On top of a robot mower, one housing holds the display, rain sensor and stop button. Datum: the seat below, midway between the stop stems; f is forward, h is up, in mm.

- Seat: 1.5 foam, squeezed to 1; 2.9 screws from below at f 82/x 0, f 59/x ±35.5, f −16/x ±34.
- Shell opening, h 7.5 to 11.5: x ±45 at f 98, ±56 at f 3, ±52 at f −17, ±34 at f −43.
- Stop stems: 6 mm, x ±22, O-ring 6 × 1.5; collars stop upward at h 14. Springs 12.4 across sit at h 19 on 0.5 shims, 13 across. The cap lands at h 23, with up to 150 N.
- Display board: top at h 6.1; 2.9 screws at x ±26, f 82 and 23.
- Four digits, 9 × 20 between stroke centres, 2.4 strokes, pitch 14.5, f 59.5; five lights, 6 × 2.4, pitch 11.6, f 74.5. A milky PC diffuser, glued in from below, fills their slots.
- Rain electrodes: 3 mm, x ±9, f −25, O-rings 3 × 1.5 under their heads.
- Sun, rain, hose.

It lies in full sun, so I mould it in ASA with 2 mm walls. The sides flare outward toward the foot, which gives draft and room for the screws inside.

The stem seals decide the shape. Each stem runs in a 6.24 mm guide, with an 8.5 mm seat for its O-ring above. That seat is open upward, so the mould forms it without an undercut, and the spring's shim closes it. The ring's 1.5 mm cord is squeezed into 1.25 mm. The guide's lower face, at 14, is the collar's stop.

The five fixing bosses reach 1 mm below the rim and stand on the seat, so they set the foam's squeeze however hard the screws are driven. Four shorter bosses hold the display board. Each stroke and light is a slot right through the top, so the diffuser must be glued all round to keep water off the board. The rain electrodes get their own bosses, with a 5.35 mm pocket, 2 mm deep, for each O-ring.

The part in FreeCAD (millimetres):

```python
"""Console, in the mower's coordinates: the seat lies at z = 213.5, the stop stems at y = -99, and forward is -y. So f = -99 - y and h = z - 213.5."""

import math
import FreeCAD as App
import Part
from FreeCAD import Vector

RIB_DRAFT = math.tan(math.radians(0.6))
PILOT = {2.9: 2.3, 3.5: 2.8, 4.2: 3.3}  # holes for thread-forming screws
CONSOLE = ((36, -187, 4), (46, -112, 20), (46, -88, 8), (30, -68, 6))
CONSOLE_TOP, CONSOLE_KNEE, CONSOLE_FLARE = 236.5, 226, 4.5
DIGIT_Y, DIGIT_PITCH, DIGIT_W, DIGIT_H, STROKE = -158.5, 14.5, 9, 20, 2.4
LIGHTS, LIGHT_Y, LIGHT_W, LIGHT_H = ("white", "white", "green", "white", "red"), -173.5, 6, 2.4  # the status lights, from right to left
CELL_WALL = 1.2
STOP_STEMS = [(22, -99), (-22, -99)]
STOP_STEM_D = 6
HIGH_GUIDE_Z = 227.5
CONSOLE_SCREWS = [(0, -181), (35.5, -158), (-35.5, -158), (34, -83), (-34, -83)]
DISPLAY_Z, DISPLAY_SCREWS = 218, [(side * x, y) for x, y in ((26, -181), (26, -122)) for side in (1, -1)]
RAIN_PINS = [(9, -74), (-9, -74)]
RAIN_GLAND_D, RAIN_GLAND_DEPTH = 5.35, 2  # under each electrode's head an O-ring 3 x 1.5 seals its shank
STOP_SPRING_Z = 232.5
STOP_SEAT = STOP_SPRING_Z - 0.5
COVER_TOP = 213.5


def both(half):
    """A whole outline from its half at +x, listed from the front to the rear."""
    return (*half, *((-x, y, r) for x, y, r in reversed(half)))


def outline(corners, z=0, inset=0):
    """The wire through corners (x, y, radius), anticlockwise, at height z and moved in by inset."""
    points, turns = [Vector(x, y, z) for x, y, _ in corners], []
    for k, (point, (_, _, r)) in enumerate(zip(points, corners)):
        a = (point - points[k - 1]).normalize()
        b = (points[(k + 1) % len(points)] - point).normalize()
        left, bend = Vector(-a.y - b.y, a.x + b.x, 0), math.atan2(a.cross(b).z, a.dot(b))
        point = point + left * (inset / (1 + a.dot(b)))
        r = r - inset
        run, rise = r * math.tan(bend / 2), r * (1 / math.cos(bend / 2) - 1)
        turns.append((point - a * run, point + (b - a).normalize() * rise, point + b * run))
    edges = []
    for k, (start, middle, end) in enumerate(turns):
        edges.append(Part.Arc(start, middle, end).toShape())
        edges.append(Part.LineSegment(end, turns[(k + 1) % len(turns)][0]).toShape())
    return Part.Wire(edges)


def turned(*profile):
    """A profile of (r, z) turned about z."""
    points = [Vector(r, 0, z) for r, z in profile]
    solid = Part.Face(Part.makePolygon(points + points[:1])).revolve(Vector(0, 0, 0), Vector(0, 0, 1), 360)
    if solid.Volume < 0:
        solid.reverse()
    return solid


def pin(d, root, tip, slope=0):
    """A round pin or hole on the z axis, which narrows from root to tip."""
    return turned((0, root), (d / 2, root), (d / 2 - abs(tip - root) * slope, tip), (0, tip))


def boss(d, root, tip):
    """A boss that is d across at its tip."""
    return pin(d + 2 * abs(tip - root) * RIB_DRAFT, root, tip, RIB_DRAFT)


def pilot(screw, mouth, end):
    """The cored hole for a thread-forming screw, with its lead-in."""
    way, r = math.copysign(1, end - mouth), PILOT[screw] / 2
    return turned((0, mouth), (r + 0.4, mouth), (r + 0.05, mouth + 0.5 * way), (r + 0.05 - abs(end - mouth) * 0.009, end), (0, end))


def console_form(inset=0):
    levels = [(COVER_TOP + 1 - inset, inset - CONSOLE_FLARE - 0.4), (CONSOLE_KNEE - 0.2 * inset, inset - CONSOLE_FLARE), (CONSOLE_TOP - inset, 0.65 * inset)]
    return Part.makeLoft([outline(both(CONSOLE), z, i) for z, i in levels], True, True)


def copies(shape, places):
    """A copy of the shape at each place (x, y)."""
    return [shape.translated(Vector(x, y, 0)) for x, y in places]


LIGHT_PITCH = 4 * DIGIT_PITCH / len(LIGHTS)
DIGITS, LIGHT_XS = [(k - 1.5) * DIGIT_PITCH for k in range(4)], [(k - (len(LIGHTS) - 1) / 2) * LIGHT_PITCH for k in range(len(LIGHTS))]


def segments():
    """The outlines (corner x, corner y, width, height) of the 28 strokes of the four digits, and of the status lights."""
    flat, upright = (DIGIT_W - STROKE - 2 * CELL_WALL, STROKE), (STROKE, DIGIT_H / 2 - STROKE)
    strokes = [(0, k * DIGIT_H / 2, *flat) for k in (-1, 0, 1)] + [(i * DIGIT_W / 2, j * DIGIT_H / 4, *upright) for i in (-1, 1) for j in (-1, 1)]
    places = [(x + dx, DIGIT_Y + dy, w, h) for x in DIGITS for dx, dy, w, h in strokes] + [(x, LIGHT_Y, LIGHT_W, LIGHT_H) for x in LIGHT_XS]
    return [(x - w / 2, y - h / 2, w, h) for x, y, w, h in places]


under, r, gland = CONSOLE_TOP - 2, STOP_STEM_D / 2, RAIN_GLAND_D / 2
console = console_form().cut(console_form(2))

# guide, O-ring groove, and the seat of the shim that shuts the groove and carries the spring
guide = turned((0, under + 1), (8.6, under + 1), (8.5, STOP_SEAT - 1.8), (6.2, STOP_SEAT - 2.4), (5.4, HIGH_GUIDE_Z), (0, HIGH_GUIDE_Z))
bore = turned((0, 240), (6.8, 240), (6.7, STOP_SEAT), (r + 1.25, STOP_SEAT), (r + 1.25, STOP_SEAT - 2), (r + 0.12, STOP_SEAT - 2), (r + 0.12, HIGH_GUIDE_Z + 0.4),
              (r + 0.5, HIGH_GUIDE_Z), (0, HIGH_GUIDE_Z))
console = console.fuse(copies(guide, STOP_STEMS)).removeSplitter()
console = console.cut(copies(bore, STOP_STEMS))

for places, tip in ((CONSOLE_SCREWS, COVER_TOP), (DISPLAY_SCREWS, DISPLAY_Z + 1.6)):
    console = console.fuse(copies(boss(5.4, under + 0.3, tip), places)).removeSplitter()
    console = console.cut(copies(pilot(2.9, tip, under + 0.3), places))

console = console.fuse(copies(boss(7.5, under + 0.3, under - 5), RAIN_PINS)).removeSplitter()
console = console.cut(copies(pin(3, 240, 220), RAIN_PINS))
seal = turned((0, CONSOLE_TOP), (gland + 0.2, CONSOLE_TOP), (gland, CONSOLE_TOP - 0.3), (gland, CONSOLE_TOP - RAIN_GLAND_DEPTH), (0, CONSOLE_TOP - RAIN_GLAND_DEPTH))
console = console.cut(copies(seal, RAIN_PINS))

console = console.cut([Part.makeBox(w, h, CONSOLE_TOP - under + 2, Vector(x, y, under - 1)) for x, y, w, h in segments()])

result = console.removeSplitter()
Part.show(result)
```
